On the lower end of a motorcycle shock, an eye with an M16 × 1.5 shank screws in and out of a rod-end block to change the length. This nut runs on the shank and locks it against the block's flat lower face, so that the thread doesn't work loose. Measured from the eye's bolt axis, the shoulder below the nut is at 20 mm, the shank's thread starts at 23 and is interrupted by a groove from 25.9 to 27, and the block's face is at 31 mm at the shortest setting, 36 at the longest. The nut must back off by at least a full turn at any setting. A hard landing pushes the eye towards the block with 15 kN, which may all pass through the nut. It lives in mud and spray, and 400 a year are wanted.

At the shortest setting there are 11 mm between shoulder and block. A nut 9 mm high leaves 2 mm, more than one 1.5 mm turn, so it can always be slackened.

I turn it from 24 mm hexagon bar in 7075, which needs no milling for the flats. If the nut takes the whole 15 kN, the face between 16 and 24 mm diameter has 251 mm² and sees 60 MPa. At the shortest setting, the gaps in the shank's thread leave 6.9 mm engaged. Counting half of that cylinder as metal, the shear is 15,000 / (0.5 × π × 16 × 6.9) = 87 MPa. Both are low for this alloy.

The corners are chamfered at both ends, so either face can go against the block. Two 0.8 mm grooves run round the corners. Gold anodising protects the nut from the spray.

CAD program (CadQuery, mm):

```python
"""Locknut, from its lower face, which is 22 mm above the eye's bolt axis at the shortest setting."""

import math

import cadquery as cq

EYE_THREAD = (16, 1.5)
LOCKNUT_AF = 24
LOCKNUT_H = 9
NICK_D, NICK_W, NICKS_AT = 26, 0.8, (3, 6)  # two grooves across the locknut's corners


def section(*corners):
    """A half section to revolve. Each corner is (diameter, z)."""
    return cq.Workplane("XZ").polyline([(d / 2, z) for d, z in corners]).close()


def cut_groove(body, inner, outer, z, width):
    ring = cq.Workplane("XY", origin=(0, 0, z)).circle(outer / 2).circle(inner / 2).extrude(width)
    return body.cut(ring)


nut = section(
    (EYE_THREAD[0], 0),
    (LOCKNUT_AF, 0),
    (LOCKNUT_AF + 4, 1.2),
    (LOCKNUT_AF + 4, LOCKNUT_H - 1.2),
    (LOCKNUT_AF, LOCKNUT_H),
    (EYE_THREAD[0], LOCKNUT_H),
).revolve(360, (0, 0, 0), (0, 1, 0))
hexagon = cq.Workplane("XY").polygon(6, LOCKNUT_AF / math.cos(math.pi / 6)).extrude(LOCKNUT_H)
nut = nut.intersect(hexagon)
for z in NICKS_AT:
    nut = cut_groove(nut, NICK_D, 2 * LOCKNUT_AF, z - NICK_W / 2, NICK_W)

result = nut
```
